- Carries motor, front bearing and gear of a robot's largest joints. Datum: the link's ledge, z = 0, gear toward +z.
- Link: 142.06 mm bore above the ledge, 117 mm opening below it, twelve M5 threads on a 132 mm circle.
- Gear: its brim, 116 mm bore and 142 mm outside, lies on the housing at z 8, with holes over the link's threads and two more between them. It must stay on when the drive is out.
- Stator: 100 mm across from z −26 to −7, windings 96 mm across from −32 to −1, a 10 mm wide socket at one side behind.
- Bearing 42 × 7 mm from z 0, with a wave spring 1 mm high before it. Shaft seal 40 × 4 mm from z 10.
- Rear shield: 100 mm spigot, 3 mm long, face at z −36, three M3 on a 107 mm circle.
- Torque: 450 N m peak at the gear, 5.6 at the stator. Parts run up to 40 K above assembly temperature. 4,000 a year.

Everything here must run true to one axis, so the housing is turned, and slot and holes are milled after. Cast iron grows about as much as the steel it holds. Aluminium would open the bearing's seat by 42 × 11·10⁻⁶ × 40 = 0.018 mm, more than its 0.01 mm of clearance.

The flange is 8 mm thick, between ledge and brim. Twelve 5.5 mm holes let the link's screws clamp gear and housing together, so the 450 N m goes straight into the ledge. Two M5 threads between them keep the gear on at the bench. A collar 1.5 mm high centres the brim.

The body is 114 mm across, 1.5 mm clear of the opening all round, with a wall of 7 mm. The stator is bonded against a shoulder at z −7, and an M4 set screw through the wall locks it. The same bore takes the shield's spigot. The three M3 threads lie in the middle of the wall, and a 10.4 mm slot passes the socket.

A 38 mm lip separates spring and seal.

The model, in FreeCAD:

```python
"""Motor housing 32."""

import math
import FreeCAD as App
import Part
from FreeCAD import Vector

EDGE = 0.4
PLAY = 0.015
BOND = 0.03
GEAR_PLAY = 0.005
SPIGOT = 3
COLLAR = 1.5
SPRING_GAP = 1
TOWER_W = 10

bearing_r, bearing_w = 21, 7
lip = 19
seal_r, seal_w = 20, 4

r = 71
mount_r, screw, count = 66, 5, 12
flange_t = 8
race_r = 58
stator_r, stack, winding = 50, 19, 6

seal_z = bearing_w + SPRING_GAP + 2
hub_z = seal_z + seal_w
body_r, stack_z = stator_r + 7, -1 - winding
shield_screw_r = body_r - 3.5
rear_z = stack_z - stack - winding - 1 - SPIGOT


def polar(r, degrees):
    return r * math.cos(math.radians(degrees)), r * math.sin(math.radians(degrees))


def circle_of(r, count, first=None):
    """Points evenly spaced on a circle; they straddle the X axis unless the first one's angle is given."""
    return [polar(r, (180 / count if first is None else first) + 360 * k / count) for k in range(count)]


def stepped(outside, inside, edge=EDGE):
    """The section of a turned piece, its edges broken. Both lists rise: z, radius, z, radius, ... z."""
    corners = lambda s: [(s[k], s[k + end]) for k in range(1, len(s), 2) for end in (-1, 1)]
    ring = [Vector(x, 0, z) for x, z in corners(outside) + corners(inside)[::-1]]
    points = []
    for a, b, c in zip(ring[-1:] + ring, ring, ring[1:] + ring[:1]):
        size = min(edge, 0.6 * (a - b).Length, 0.6 * (c - b).Length)
        convex = (b.x - a.x) * (c.z - b.z) - (b.z - a.z) * (c.x - b.x) > 0
        if convex:
            points += [b + (p - b) * (size / (p - b).Length) for p in (a, c)]
        else:
            points.append(b)
    return points


def turned(points):
    face = Part.Face(Part.makePolygon(points + points[:1]))
    return face.revolve(Vector(0, 0, 0), Vector(0, 0, 1), 360)


def hole(d, top, direction, depth):
    """A cutter that starts 1 mm outside the surface."""
    return Part.makeCylinder(d / 2, depth + 1, top - direction, direction)


PITCH = {3: 0.5}
CLEAR = {5: 5.5}
UP = Vector(0, 0, 1)
DOWN = Vector(0, 0, -1)

housing = turned(stepped(
    [rear_z, body_r, 0, r - PLAY, flange_t, race_r - GEAR_PLAY, flange_t + COLLAR, seal_r + 4, hub_z],
    [rear_z, stator_r + BOND, stack_z, stator_r - 1.5, 0, bearing_r + GEAR_PLAY, bearing_w + SPRING_GAP, lip, seal_z, seal_r, hub_z]))
# The seam of the turned faces lies clear of the holes
housing.rotate(Vector(0, 0, 0), UP, 7)

slot_w = TOWER_W + 0.4
cutters = [Part.makeBox(body_r + 1 - (stator_r - 2), slot_w, stack_z - stack - rear_z,
                        Vector(-body_r - 1, -slot_w / 2, rear_z))]

# Front holes
for x, y in circle_of(mount_r, count):
    cutters.append(hole(CLEAR[screw], Vector(x, y, flange_t), DOWN, flange_t + 0.01))
for x, y in circle_of(mount_r, 2):
    cutters.append(hole(screw, Vector(x, y, flange_t), DOWN, flange_t + 0.01))

# Shield screws, seen from behind; a blind thread is drilled 3 pitches deeper
for x, y in circle_of(shield_screw_r, 3, 30):
    cutters.append(hole(3, Vector(x, -y, rear_z), UP, 8))
    cutters.append(hole(3 - PITCH[3], Vector(x, -y, rear_z), UP, 8 + 3 * PITCH[3]))

# A cup point locks the bonded stator against turning here.
cutters.append(hole(4, Vector(body_r, 0, stack_z - stack / 2), Vector(-1, 0, 0), 7.1 + 0.01))

for cutter in cutters:
    housing = housing.cut(cutter)

result = housing
Part.show(result)
```
